- A hood on the roof of a driverless floor scrubber, round a laser scanner and an upward-looking camera.
- Datum: a point on the flat roof, on the centre line. Distances run back along the roof and square up from it.
- Roof: 3 mm plastic sheet with an opening 130 mm wide, from 14 to 242 mm back.
- Scanner: 54 mm round, carried by the frame below. It comes out 158 mm back and 67 mm up, tilted 9.2° further toward the nose than the roof. Nothing may stand above that plane near it.
- Camera: carried by the hood, 33 mm back, looking square up from the roof. Its window is 51.8 × 15.8 mm and stands 5 mm above the hood's face there; its body, 62 × 22 × 16 mm, lies below.
- Room on the roof: 300 mm either side, 20 mm ahead, 420 mm back.
- Wiped down daily; 300 a year.

The frame carries the scanner, so the hood only has to keep water out and leave the view free. A shell thermoformed from 3 mm ABS does that with one cheap tool, and bonds well to the plastic roof.

Its flanks spread from about 100 mm wide at the scanner to about 300 mm at the roof. The slope lets the shell leave its tool and widens the cut rim that is glued down all round the opening: to about 6 mm at the flanks and the tail, but to less than 4 mm at the steeper nose. The rim is cut blunt, since a feather edge would chip.

The top is cut off flat in the scanner's plane. A 57 mm hole leaves 1.5 mm round the scanner, so hood and frame never touch. Left open, that gap would let water from the daily wipe run through toward the electrics. So a ring of soft closed-cell foam, 3 mm thick, 50 mm inside and 70 mm outside, is bonded under the hole after painting, and closes on the scanner. It is 2 mm too tight all round, so it still seals if the hood sits the full 1.5 mm off centre; 5 mm is free there above the scanner's square base. The camera looks out of a pocket in the front slope, whose floor lies 8 mm above the roof; its body hangs beneath, into the roof's opening.

Both openings are routed after forming, each square to its own face. The camera's opening is 53 × 17 mm, which leaves 0.6 mm round the window; one of 52 × 16 mm would leave only 0.1 mm, which the router's error and the paint can use up. The camera's body still laps the edge by at least 2.5 mm, and is bonded there all round. The hood is painted before the camera and the ring are bonded in.

The model, in CadQuery:

```python
"""Fairing."""

from math import atan2, cos, degrees, hypot, radians, sin, tan
import cadquery as cq

BOND = 0.1
BLUNT = 1
HEIGHT = 1110
TOP_Z = 1071
CORNER_Y = -324
BROW_R = 150
BROW_Z = (867, 932)
SEAM_SLOPE = 7.8
SEAM_BEVEL = 32
SEAM_RISE = 12.4
ROOF_EDGE_Z = 979
RIDGE_Y = 44
FAIRING_Y, LIDAR_Y, LIDAR_TILT = -392, -250, 20
ROOF_R = BROW_R - SEAM_RISE / tan(radians(SEAM_BEVEL))


def tilted(y, z, slope, up=0):
    """The plane across the robot through y, z that rises toward the rear by slope, moved up along its normal."""
    s, c = sin(radians(slope)), cos(radians(slope))
    return cq.Plane(origin=(0, y - up * s, z + up * c), xDir=(1, 0, 0), normal=(0, -s, c))


def outline(z, *corners):
    """A wire at height z through corners (u, v, radius), counter-clockwise."""
    points = [cq.Vector(u, v, z) for u, v, _ in corners]
    face = cq.Face.makeFromWires(cq.Wire.makePolygon(points, close=True))
    for point, (_, _, radius) in zip(points, corners):
        corner = min(face.Vertices(), key=lambda vertex: (vertex.Center() - point).Length)
        face = face.fillet2D(radius, [corner])
    return face.outerWire()


def both_sides(*corners):
    """The corners of a right half, and their mirror images."""
    return [*corners, *[(-u, *rest) for u, *rest in corners[::-1]]]


def inset(corners, by):
    """Corners (counter-clockwise) with each edge moved inward."""
    n = len(corners)
    ways = [(cq.Vector(*corners[(k + 1) % n][:2]) - cq.Vector(*corners[k][:2])).normalized() for k in range(n)]
    moved = []
    for k, (u, v, radius) in enumerate(corners):
        a, b = ways[k - 1], ways[k]
        shift = (b - a) * (by / a.cross(b).z)
        moved.append((u + shift.x, v + shift.y, radius - by))
    return moved


def creases(solid, hollow=True):
    """The sharp edges of a solid: its inside corners, or its outside ones."""
    found = []
    for edge in solid.Edges():
        at = edge.positionAt(0.5)
        faces = [f for f in solid.Faces() if any(e.isSame(edge) for e in f.Edges())]
        if len(faces) == 2:
            a, b = [f.normalAt(at).normalized() for f in faces]
            if a.dot(b) < 0.97 and solid.isInside(at + (a - b) * 0.3) == hollow:
                found.append(edge)
    return found


ROOF = tilted(CORNER_Y - BROW_R, BROW_Z[1], SEAM_SLOPE, SEAM_RISE + 1)  # the plane of the roof's lower edge
ROOF_RIDGE = ROOF.toLocalCoords(cq.Vector(0, RIDGE_Y, TOP_Z))
ROOF_EDGE = ROOF.toLocalCoords(cq.Vector(0, CORNER_Y - ROOF_R + 14, ROOF_EDGE_Z))
ROOF_PITCH = degrees(atan2(ROOF_RIDGE.z - ROOF_EDGE.z, ROOF_RIDGE.y - ROOF_EDGE.y))
ROOF_TOP = tilted(ROOF_EDGE.y, ROOF_EDGE.z, ROOF_PITCH)
FAIRING_AT = ROOF.toWorldCoords(ROOF_TOP.toWorldCoords((0, FAIRING_Y - (CORNER_Y - ROOF_R + 14), 0)))
FAIRING = tilted(FAIRING_AT.y, FAIRING_AT.z, SEAM_SLOPE + ROOF_PITCH)  # the datum's place on the robot; the part itself is drawn on XY
FAIRING_LINES = [(-8, 178, -11, 372, 68, 106), (8, 128, 10, 324, 57, 84), (24, 97, 30, 288, 48, 64), (44, 71, 55, 250, 39, 48), (64, 51, 80, 216, 31, 36), (86, 33, 107, 180, 22, 24)]
FAIRING_T = 3
LIDAR = tilted(LIDAR_Y, HEIGHT - 27, LIDAR_TILT)  # the fairing's flat top
LIDAR_AT = FAIRING.toLocalCoords(LIDAR.origin)
LIDAR_SEAT = tilted(LIDAR_AT.y, LIDAR_AT.z, LIDAR_TILT - SEAM_SLOPE - ROOF_PITCH)
POCKET, POCKET_FLOOR, LIDAR_D = both_sides((34, 19, 7), (40, 47, 7)), 8, 54
SKY_EYE, SKY_EYE_AT = (53, 17), (0, 33, POCKET_FLOOR)  # the opening, 0.6 clear of the camera's window all round


def fairing_body(t):
    lines = []
    for k, (z, half, nose, tail, *radii) in enumerate(FAIRING_LINES):
        a, b = FAIRING_LINES[max(k - 1, 0)], FAIRING_LINES[min(k + 1, len(FAIRING_LINES) - 1)]
        across, ahead, behind = (t * hypot(1, (b[i] - a[i]) / (b[0] - a[0])) for i in (1, 2, 3))
        lines.append(outline(z, *both_sides((half - across, nose + ahead, radii[0] - ahead / 2), (half - across, tail - behind, radii[1] - across))))
    above = cq.Workplane(LIDAR_SEAT).workplane(offset=-t).rect(1000, 1000).extrude(200)
    pocket = cq.Solid.makeLoft([outline(POCKET_FLOOR + h, *inset(POCKET, -t * hypot(1, 0.3) - 0.3 * h)) for h in (-t, 70)], True)
    body = cq.Workplane(obj=cq.Solid.makeLoft(lines)).cut(above).cut(cq.Workplane(obj=pocket))
    body = body.newObject(creases(body.val())).fillet(2 + t)
    return body.newObject([e for e in creases(body.val(), False) if e.Center().z > 0]).fillet(4 - t)


def fairing_plan(body):
    return body.val().intersect(cq.Face.makePlane(1000, 1000, (0, 0, BLUNT), (0, 0, 1))).Faces()[0]


outer = fairing_body(0)
plan = fairing_plan(outer).translate(cq.Vector(0, 0, BOND - BLUNT))
rim = cq.Solid.extrudeLinear(plan, cq.Vector(0, 0, 100))

result = (
    outer.cut(fairing_body(FAIRING_T))
    .intersect(cq.Workplane(obj=rim))  # a blunt rim
    .cut(cq.Workplane(LIDAR_SEAT).circle((LIDAR_D + 3) / 2).extrude(5, both=True))  # a foam ring, bonded under it, closes on the scanner
    .cut(cq.Workplane("XY", origin=SKY_EYE_AT).slot2D(*SKY_EYE).extrude(5, both=True))
)
```
